- One of two lower side members of a freezer-rack drawer. The drawer slides on them and its mesh floor rests on them.
- Datum: drawer's middle plane, end faces (556 mm apart) and sliding plane.
- Below: a flat steel sheet with side guides at ±68.6 mm. Want about 1 mm of play.
- Mesh: 1 mm wires along the drawer, the outer two at 57.15 and 63.5 mm from the middle. It must lie no more than 1 mm above the sliding plane, to keep the tubes clear of the roof.
- End panels: full width to 4.5 mm from each end face. Then a bottom flange, ±65.5 mm wide, reaches 14 mm in at the mesh's level.
- Mid length: a flat upright strip, 15 mm wide, outer face at 66.7 mm, starting 2 mm up.
- Load: 14 N each, about 20 N at one point when the drawer is drawn and tips.
- No grease at -80 °C; autoclave at 121 °C.
- 4,000 a year.

The mesh may lie only 1 mm up, so the member under it has to be a single sheet. An angle of 0.8 mm stainless 304 carries the mesh on its ledge and slides on the same ledge's underside. It runs dry, with no grease to stiffen. Frost can still ice it to the sheet below, and the drawer then takes a pull of about 50 N to free.

The ledge is 13 mm wide. From an outer face at 67.5 mm it reaches in to 54.5 mm, under both outer mesh wires, so each can be welded. The outer face leaves 1.1 mm to the side guide.

The upright leaf is 14 mm high. It stiffens the ledge where the drawer tips over an edge, and laps the mid-length strip by 12 mm.

The runner is 546 mm long. It starts 5 mm from each end face, just behind the panels' full-width part, and laps their flanges. Laser and brake make it. Free corners are rounded to 1.5 mm and the edges are broken by 0.2 mm.

The part in CadQuery (millimetres):

```python
"""Runner. It slides on its ledge, which carries the mesh.

Origin at mid length, on the sliding plane and the outer face; the drawer's middle plane is at X = -67.5.
"""

import cadquery as cq

T = 0.8
EDGE_R = 1.5  # on free corners that gloves meet
EDGE_BREAK = 0.2  # brushed onto both sides of the cut edges of pieces that can't be tumbled
DRAWER_L = 556
RUNNER_H, RUNNER_END = 14, 5
RUNNER_LEDGE = 13  # under two long wires of the mesh


def free_corners(piece, t=T):
    """The edges across the sheet at the corners of a piece's blank."""
    return piece.edges().filter(lambda edge: abs(edge.Length() - t) < 0.001)


def cut_edges(piece, t=T):
    """The edges on both sides of the sheet, along the outline of a piece's blank."""
    cut_faces = piece.faces().filter(lambda face: 2 * face.Area() < t * face.outerWire().Length())
    return cut_faces.edges().filter(lambda edge: abs(edge.Length() - t) >= 0.001)


runner = (
    cq.Workplane("XZ")
    .moveTo(-RUNNER_LEDGE, 0)
    .lineTo(-2 * T, 0)
    .tangentArcPoint((0, 2 * T), relative=False)
    .lineTo(0, RUNNER_H)
    .lineTo(-T, RUNNER_H)
    .lineTo(-T, 2 * T)
    .tangentArcPoint((-2 * T, T), relative=False)
    .lineTo(-RUNNER_LEDGE, T)
    .close()
    .extrude(DRAWER_L / 2 - RUNNER_END, both=True)
)
runner = free_corners(runner).fillet(EDGE_R)
runner = cut_edges(runner).chamfer(EDGE_BREAK)

result = runner
```
